This is the rigid inside of a clamp's hand grip, pushed endways onto two steel tangs; a soft skin will cover its upper part. x is measured rearwards from the grip's front, z upwards from the tops of the clamp's fixed walls.

- Tangs: 2.5 mm thick, outer faces 18.6 mm apart. They stand from z = 5.6 to 15.4 at x = 7.5, and taper to 5.8 to 11.7 at x = 31.5, where they end.
- Under each tang a 0.6 mm barb, from x = 19.5 to 24.5, must hold the grip on.
- Ahead of x = 7 a steel foot on each tang reaches down to z = 0 and needs a free way.
- The walls lie below the grip when closed; it mustn't touch them.
- Hand load: 250 N at the rear end.
- Whole grip within 60 mm long, 28 mm wide and 24 mm high.
- Oil, up to 60 °C; 50,000 a year.

Snapping over barbs calls for a tough plastic that gives a little, and oil and 60 °C must not harm it. PP does this and moulds cheaply as the first of two shots.

A slide forms the pocket, which follows the tangs' taper. At the mouth it is 19.2 mm wide, so the tangs enter easily. Where the tangs end it is 18.6 mm, exactly their outer width, so the grip sits closely; that fit is still to be tested.

Each barb drops into a window of 5.6 × 3.1 mm. The windows open through the underside, so the lower mould half forms them against the slide. The floor is cut away at the front for the steel feet.

The underside stays 0.6 mm above the walls. The outside has 1.5 degrees of draft each way from the parting line, and is set back 1.2 mm where the skin goes.

The part in CadQuery (millimetres):

```python
"""Grip core. The rigid first shot: it takes the tangs.

Here the whole grip's front is at x = 60.5, and the tops of the walls are at z = 44.5.
"""

from math import radians, tan
import cadquery as cq

STRIP = 2.5
ARM_GAP = 8.2
SIDE_PLAY = 0.2
ARM_HALF = ARM_GAP / 2 + STRIP
INNER = ARM_HALF + SIDE_PLAY
OUTER = INNER + STRIP
WALL_TOP = 44.5
GRIP_X, GRIP_L, GRIP_DOME, GRIP_EDGE = 60.5, 55.5, 20, 1.8
GRIP = [(12.2, 43.4, 63.7, 65.6), (12.2, 46.2, 61.9, 64.1), (12.2, 47.5, 59.6, 62.1), (12.2, 46.8, 56.5, 59.3), (11.8, 44.7, 52.4, 55.7)]
GRIP_PARTING, GRIP_DRAFT, GRIP_LOW, SKIN, CORE_X = 49.5, 1.5, WALL_TOP + 0.6, 1.2, 62.5
BARE = [(64, 40), (63.7, GRIP_PARTING, 1), (69.5, 57, 5), (86, 53.8, 30), (103, GRIP_PARTING + 0.5, 0.5), (102.6, 40)]
POCKET = [(GRIP_X, OUTER + 0.7, 49.8, 62.2), (CORE_X, OUTER + 0.3, 50, 60.8), (92, OUTER, 50.3, 56.2), (111, OUTER - 1, 50.5, 52.8)]  # x, half width, floor, roof
BARB_X = 80
BARB_L = 5
FOOT_X = (63, 67.5)
THROAT, TANG_END = POCKET[1:3]
BARB_Z = THROAT[2] + (TANG_END[2] - THROAT[2]) * (BARB_X - CORE_X) / (TANG_END[0] - CORE_X)


def outline(corners, plane, origin):
    points = [cq.Vector(*corner[:2]) for corner in corners]
    face = cq.Face.makeFromWires(cq.Wire.makePolygon(points, close=True))
    for point, (_, _, *radius) in zip(points, corners):
        if radius:
            vertex = min(face.Vertices(), key=lambda v: (v.Center() - point).Length)
            face = face.fillet2D(radius[0], [vertex])
    return face.outerWire().moved(cq.Location(cq.Plane.named(plane, origin)))


def grip_body(inset=0):
    lean = tan(radians(GRIP_DRAFT))
    sections = []
    for k, (half, low, shoulder, crown) in enumerate(GRIP):
        w, low, shoulder, crown = half - inset, low + inset, shoulder - inset, crown - inset
        under, over = GRIP_PARTING - low, shoulder - GRIP_PARTING
        side = [(w - lean * under, low, min(0.8 * under, 4)), (w, GRIP_PARTING), (w - lean * over, shoulder, min(0.7 * over, 3.5 - inset))]
        corners = [*side, (0, crown, 2.2 * w), *[(-y, z, *r) for y, z, *r in side[::-1]]]
        x = GRIP_X + (GRIP_L + 0.5) * k / (len(GRIP) - 1)
        sections.append(outline(corners, "YZ", (x, 0, 0)))
    body = cq.Workplane(obj=cq.Solid.makeLoft(sections))

    length, dome = GRIP_L - inset, GRIP_DOME - inset
    end = (
        cq.Workplane("XZ", origin=(GRIP_X, 0, GRIP_PARTING))
        .moveTo(0, -dome)
        .lineTo(dome - length, -dome)
        .threePointArc((-length, 0), (dome - length, dome))
        .lineTo(0, dome)
        .close()
        .revolve(360, (0, 0), (0, 1))
    )
    body = body.intersect(end).faces(">X").edges().fillet(GRIP_EDGE - inset)

    # clear of the walls
    start = CORE_X if inset else GRIP_X - 1
    keep = cq.Workplane().box(100, 100, 50, centered=False).translate((start, -50, GRIP_LOW + inset))
    return body.intersect(keep)


def grip_pocket():
    sections = []
    for x, half, floor, roof in POCKET:
        corners = [(-half, floor), (half, floor), (half, roof), (INNER - 0.5, roof), (0, roof + 1.2), (0.5 - INNER, roof), (-half, roof)]
        sections.append(outline(corners, "YZ", (x, 0, 0)))
    return cq.Workplane(obj=cq.Solid.makeLoft(sections, True))


def foot_room():
    """The grip's floor is cut back for the handle's feet."""
    return (
        cq.Workplane("YZ", origin=(FOOT_X[1] + 2, 0, 0))
        .center(0, THROAT[2] + 0.5 - 8 / 2)
        .rect(2 * OUTER + 0.2, 8)
        .extrude(GRIP_X - FOOT_X[1] - 2, taper=-0.5)
    )


def barb_windows():
    return (
        cq.Workplane("XY", origin=(0, 0, BARB_Z + 0.2))
        .pushPoints([(BARB_X + BARB_L / 2, side * (INNER + STRIP / 2 - 0.3)) for side in (-1, 1)])
        .rect(BARB_L + 0.6, STRIP + 0.6)
        .extrude(-6, taper=-1)
    )


def under_skin():
    bare = (
        cq.Workplane("XZ")
        .newObject([outline(BARE, "XZ", (0, 20, 0))])
        .toPending()
        .extrude(40)
    )
    return bare.union(grip_body(SKIN))


result = (
    grip_body()
    .intersect(under_skin())
    .cut(grip_pocket())
    .cut(foot_room())
    .cut(barb_windows())
)
```
